Below a diffusion pump's boiler sits an electric heater under a removable cover. This part closes the gap between boiler and cover, and holds the cover. Heights count from the boiler wall's lower edge.

- Boiler wall: 153 mm outside, stainless 304. Above +14 mm a drain stub is in the way.
- A cooling tube, 6 mm thick, circles the wall at +4 mm and reaches 165.3 mm in diameter. It is fitted later, from below, with both ends already bent outward, 13° either side of the front.
- Cover: a cup 173.2 mm inside, with its rim at −2 mm. Three M4 screws enter at −9 mm, at the back and 60° either side of the front.
- A flat cable plate, 26 mm wide, is held at 125° from the front. Its top is at −5 mm and its outer face 83 mm from the axis.
- Insulation discs, 164 mm across, reach up to −13 mm.
- Load: cover and insulation, under 1 kg. The heater reaches 450 °C.
- Quantity: 300 a year.

A shallow round cup with a hole in its bottom does this job, and spinning makes it in one piece. I use 2 mm stainless 304, which stands the heat and welds to the boiler wall.

The flat ring fits the 153 mm wall with 0.05 mm of play. Its top lies at +13 mm, 1 mm under the drain stub. The cylinder is 168 mm inside, so it clears the cooling tube by 1.3 mm and the insulation by 2 mm. Outside it measures 172 mm, which leaves the cover 0.6 mm a side.

It reaches down to −15 mm. The cover overlaps it by 13 mm, and the screw holes lie 6 mm above its edge. They are 4.5 mm wide, with nuts welded behind them. The cable plate's two outer edges touch the inner wall and are welded there. The nuts, 3.2 mm high, and the plate would block the cooling tube on its way up, so both are welded in only after the tube is in place.

Two slots, 10 mm wide, are open at the bottom, so the bent tube slides up into place. They sit at 14° instead of 13°, because the tube is still curving where it passes the sheet.

The model, in CadQuery:

```python
"""Boiler skirt, drawn upside down: its mouth points up and its front to +Y.

z = 0 is the inner face of the flat ring, which lies at +11 mm once fitted.
SKIRT_TOP, QUICK_Z and COVER_SCREW_Z are heights as fitted, counted from 50 mm below the boiler wall's lower edge.
"""

import math

import cadquery as cq

BORE = 150
SLIP = 0.1
CLEAR = {3: 3.4, 4: 4.5, 5: 5.5, 6: 6.4, 10: 11}  # clearance holes
WALL = 1.5
R_OUT = BORE / 2 + WALL
SKIRT_TOP, SKIRT_H, SKIRT_R, SKIRT_T, SKIRT_CORNER = 61, 26, 84, 2, 6  # inside sizes
QUICK_Z = 54
QUICK_SLOT = 10
QUICK_SLOT_SPREAD = 14
COVER_SCREW_Z = 41
COVER_SCREWS = (-150, -30, 90)
Z = cq.Vector(0, 0, 1)


def radial(turn, r, z):
    """A workplane that faces outward at that bearing, with its y upward."""
    out = cq.Vector(math.cos(math.radians(turn)), math.sin(math.radians(turn)), 0)
    return cq.Workplane(cq.Plane(origin=out * r + Z * z, xDir=Z.cross(out), normal=out))


skirt = (
    cq.Workplane("XZ")
    .moveTo(R_OUT + SLIP / 2, 0)
    .lineTo(SKIRT_R - SKIRT_CORNER, 0)
    .tangentArcPoint((SKIRT_R, SKIRT_CORNER), relative=False)
    .lineTo(SKIRT_R, SKIRT_H)
    .lineTo(SKIRT_R + SKIRT_T, SKIRT_H)
    .lineTo(SKIRT_R + SKIRT_T, SKIRT_CORNER)
    .tangentArcPoint((SKIRT_R - SKIRT_CORNER, -SKIRT_T), relative=False)
    .lineTo(R_OUT + SLIP / 2, -SKIRT_T)
    .close()
    .revolve(360, (0, 0, 0), (0, 1, 0))
)

slot_length = 2 * (SKIRT_H + QUICK_Z - SKIRT_TOP) + QUICK_SLOT
for side in (-1, 1):
    skirt = skirt.cut(
        radial(90 + side * QUICK_SLOT_SPREAD, R_OUT, SKIRT_H)
        .slot2D(slot_length, QUICK_SLOT, 90)
        .extrude(SKIRT_H)
    )

for turn in COVER_SCREWS:
    skirt = skirt.cut(
        radial(-turn, SKIRT_R, SKIRT_TOP - COVER_SCREW_Z)
        .circle(CLEAR[4] / 2)
        .extrude(2 * SKIRT_T, both=True)
    )

result = skirt
```
